- Joins a robot's forearm to the hollow reducer that rolls it.
- Datum: the reducer's output face, forward positive.
- Reducer: output 60 mm in diameter, standing 9 mm above its fixed ring, with eight M3 threads on a 54 mm circle and a hole on the same circle for a locating pin with a 2 mm shank. The heads of eight M3 screws stand 3 mm above the fixed ring, on a 74 mm circle.
- Forearm: 84 mm bore whose floor lies at +19 mm, open to 56 mm beyond. Two 5 mm dowels sit in the floor on a 73 mm circle. Four M5 screws come in radially at +13.5 mm.
- A 17 mm cable tube is bonded in on the axis and turns with the hub. Behind it a 24 x 32 x 4 mm seal runs on the reducer's input shaft.
- Load: 25 N m of torque, and about 80 N m of bending when the arm hits a stop.
- 300 a year.

Every fit here is round and on one axis, so the hub is turned from 6061 bar, then drilled.

A 60 mm recess, 4 mm deep, centres it on the output and stays 5 mm clear of the fixed ring and 2 mm clear of the screw heads on it. The pin, pressed into a 2 mm hole, only sets the angle. The web behind is 10 mm thick: 5 mm for the seal's seat and 5 mm for the tube.

Bending loads the worst M3 screw by 4 x 80 / (8 x 0.054) = 740 N, which its preload covers.

In front a 62 mm recess gives access to the screw heads and leaves a rim 11 mm thick. That rim takes the radial M5 threads and has 3 mm of metal on each side of the dowels. At 25 N m each dowel carries 25 / 0.073 = 340 N.

The outside fits the forearm's bore with 0.02 mm of play over 23 mm, so the bore takes the bending and the screws hold the forearm on.

CAD program (build123d, mm):

```python
"""Forearm hub, for the roll axis A4. Z points forward from the back of the reducer, whose output face lies at z = 27."""

from dataclasses import dataclass
from typing import NamedTuple
from build123d import *

LEAD_IN = 0.5
EDGE_BREAK = 0.4
CLOSE_PLAY = 0.02
PITCH, FINE_PITCH = {3: 0.5, 4: 0.7, 5: 0.8, 6: 1, 8: 1.25, 10: 1.5}, {8: 0.75, 12: 1}
CLEARANCE = {3: 3.4, 4: 4.5, 5: 5.5, 6: 6.6, 8: 9, 10: 11}


@dataclass(frozen=True)
class Drive:
    """A hollow strain wave unit with crossed roller bearing, and the shaft, motor, brake and encoder behind it."""

    size: int
    outer_d: float
    ring_len: float
    length: float
    fixed_pcd: float
    fixed_m: int
    fixed_screws: int
    output_d: float
    output_pcd: float
    output_m: int
    output_screws: int
    flex_d: float
    flange_t: float
    can_d: float
    stator_d: float
    stator_len: float
    rotor_d: float
    brake_d: float
    brake_len: float
    web_t: float  # of the link on the output

    @property
    def can_bore(self):
        return self.stator_d or self.brake_d + 4

    @property
    def can_end(self):
        return STATOR_Z - (self.stator_len + 3 if self.stator_len else self.brake_len + 7)

    @property
    def back(self):
        return self.can_end - SHIELD_T

    @property
    def rear_bearing_z(self):
        return self.can_end + SHIELD_SPIGOT - BEARING_W

    @property
    def rear_seat_z(self):
        """The floor of the rear bearing's seat. A wave washer preloads a motor's bearings; the belt loads those of a belt input."""
        return self.rear_bearing_z - (PRELOAD_ROOM if self.stator_len else END_PLAY)

    @property
    def brake_z(self):
        """Behind the motor; on a belt input, between the bearings."""
        return self.back if self.stator_len else FRONT_BEARING_Z

    @property
    def brake_end(self):
        return self.brake_z - self.brake_len

    @property
    def guide_z(self):
        return self.brake_end - ENCODER_LEN if self.stator_len else self.back - GUIDE_SPACER

    @property
    def wave_z(self):
        return self.length - 2 - WAVE_LEN


D17 = Drive(size=17, outer_d=80, ring_len=18, length=27, fixed_pcd=74, fixed_m=3, fixed_screws=8, output_d=60, output_pcd=54, output_m=3, output_screws=8,
            flex_d=43, flange_t=6, can_d=66, stator_d=50, stator_len=20, rotor_d=37, brake_d=54, brake_len=14, web_t=10)  # A4
BEARING_W = 7
FRONT_BEARING_Z = -14
END_PLAY = 0.2
PRELOAD_ROOM = 1
SEAL_D = 32
SEAL_W = 4
STATOR_Z = -16
SHIELD_T = 7
SHIELD_SPIGOT = 2
WAVE_LEN = 8
ENCODER_LEN = 10
TUBE_D = 17
TUBE_PLAY = 0.2
GUIDE_SPACER = 18
DOWEL_SHANK = 2
DOWEL_GRIP = 5
A4_GEAR_X = 34
A4_HUB_D = 84
A4_HUB_END = 80
A4_HUB_SCREW_X = 74.5
A4_HUB_ANGLES = (60, 120, 240, 300)
HUB_DOWEL_D, HUB_DOWEL_LEN, HUB_DOWEL_PCD = 5, 10, 73
NOTCH_LEN = 18
Z = Vector(0, 0, 1)


def up(z):
    return Pos(0, 0, z)


FLIP = Rot(180, 0, 0)


def circle_of(place, pcd, count, start=0):
    return [place * Rot(0, 0, start + 360 * k / count) * Pos(pcd / 2, 0, 0) for k in range(count)]


def radial(place, radius, angle=0):
    """A place on a cylinder about the given place's Z, pointing outward."""
    return place * Rot(0, 0, angle) * Pos(radius, 0, 0) * Rot(0, 90, 0)


HERE = Location()


class Holes(NamedTuple):
    """Like holes. Each place lies in the mouth, with Z out of the metal.

    kind: drill (through), tap, ream, flat (counterbore or spot face), pocket (milled round), seat (a fitted bore with a lead-in),
    notch (a slot that runs out along the place's X)."""

    name: str
    places: list
    kind: str
    d: float
    depth: float
    above: float = 0  # metal that may stand over the mouth
    sink: float = 0
    fine: bool = False

    @property
    def pitch(self):
        return (FINE_PITCH if self.fine else PITCH)[self.d]

    @property
    def drill(self):
        """Diameter of the twist drill, and how deep its full diameter goes."""
        if self.kind == "tap":
            return round(self.d - self.pitch + 0.01, 1), self.depth + 2 * self.pitch
        return (round(self.d) - (0.5 if self.d > 13 else 0.2), self.depth + 1) if self.kind == "ream" else (self.d, self.depth + 0.5)


def threads(name, places, m, depth, through=False, fine=False):
    holes = Holes(name, places, "tap", m, depth, fine=fine)
    return holes._replace(depth=depth + 2.5 * holes.pitch * through)


def clearances(name, places, m, depth):
    return Holes(name, places, "drill", CLEARANCE[m], depth)


def hole_form(holes):
    r, top = holes.d / 2, holes.above + 0.5
    if holes.kind == "notch":
        with BuildSketch(Plane((NOTCH_LEN / 2, 0, top)), mode=Mode.PRIVATE) as slot:
            SlotCenterToCenter(NOTCH_LEN, holes.d)
        return Solid.extrude(slot.sketch.face(), -Z * (top + holes.depth))
    mouth = holes.sink / 2 - r if holes.sink else LEAD_IN * (holes.kind == "seat")
    points = [(0, top), (r + mouth, top), *([(r + mouth, 0), (r, -mouth)] if mouth else [])]
    if holes.kind in ("flat", "pocket", "seat"):
        points += [(r, -holes.depth), (0, -holes.depth)]
    else:
        d, deep = holes.drill
        points += [(r, -holes.depth), (d / 2, -holes.depth)] * (holes.kind != "drill") + [(d / 2, -deep), (0, -deep - 0.3 * d)]
    return Solid.revolve(Face(Wire.make_polygon([(x, 0, z) for x, z in points])), 360, Axis.Z)


def cut(*features):
    """Takes the holes out of the piece that is being built."""
    for holes in features:
        form = hole_form(holes)
        add([place * form for place in holes.places], mode=Mode.SUBTRACT)


def stepped(start, outside, inside, edge=EDGE_BREAK):
    """The half section (r, z) of a turned piece from steps (diameter, z where it ends), with its outer corners chamfered."""
    def run(steps):
        return [(d / 2, z) for (d, end), begin in zip(steps, [start, *(z for _, z in steps)]) for z in (begin, end)]

    corners, points = [Vector(p) for p in run(outside) + run(inside)[::-1]], []
    for before, corner, after in zip(corners[-1:] + corners, corners, corners[1:] + corners):
        a, b = corner - before, after - corner
        broken = edge and corner.X > 0 and a.cross(b).Z > 0 and min(a.length, b.length) > 2.2 * edge
        points += [corner - a.normalized() * edge, corner + b.normalized() * edge] if broken else [corner]
    return [(p.X, p.Y) for p in points]


def spin(points, mode=Mode.ADD, place=HERE):
    """Revolves a half section (r, z) into the piece that is being built."""
    with BuildSketch(Plane.XZ, mode=Mode.PRIVATE) as half:
        Polygon(*points, align=None)
    revolve(place * half.sketch, Axis.Z.located(place), mode=mode)


def output_circle(drive, place):
    return circle_of(place, drive.output_pcd, drive.output_screws, 180 / drive.output_screws)


def output_dowel(drive):
    return Pos(drive.output_pcd / 2, 0, drive.length)


def output_holes(drive, place):
    """Screw and dowel holes of a link on a gear unit's output."""
    face = place * up(drive.length) * FLIP
    return [clearances("output screws", output_circle(drive, face), drive.output_m, drive.web_t + 2),
            Holes("output dowel", [place * output_dowel(drive) * FLIP], "ream", DOWEL_SHANK, DOWEL_GRIP)]


def output_bore(drive):
    """The seats of output, shaft seal and cable tube, as steps of a turned piece."""
    return [(drive.output_d, drive.length), (SEAL_D, drive.length + SEAL_W + 1), (TUBE_D + TUBE_PLAY, drive.length + drive.web_t)]


HUB_DOWELS = circle_of(up(A4_HUB_END - A4_GEAR_X), HUB_DOWEL_PCD, 2, 90)
HUB_SECTION = stepped(D17.length - 4, [(A4_HUB_D - CLOSE_PLAY, A4_HUB_END - A4_GEAR_X)], [*output_bore(D17), (D17.output_d + 2, A4_HUB_END - A4_GEAR_X)])
HUB_HOLES = [*output_holes(D17, HERE), Holes("forearm dowels", HUB_DOWELS, "ream", HUB_DOWEL_D - CLOSE_PLAY, HUB_DOWEL_LEN / 2),
             threads("forearm screws", [radial(up(A4_HUB_SCREW_X - A4_GEAR_X), A4_HUB_D / 2, angle) for angle in A4_HUB_ANGLES], 5, 11.5, True)]

with BuildPart() as part:
    spin(HUB_SECTION)
    cut(*HUB_HOLES)

result = part.part
```
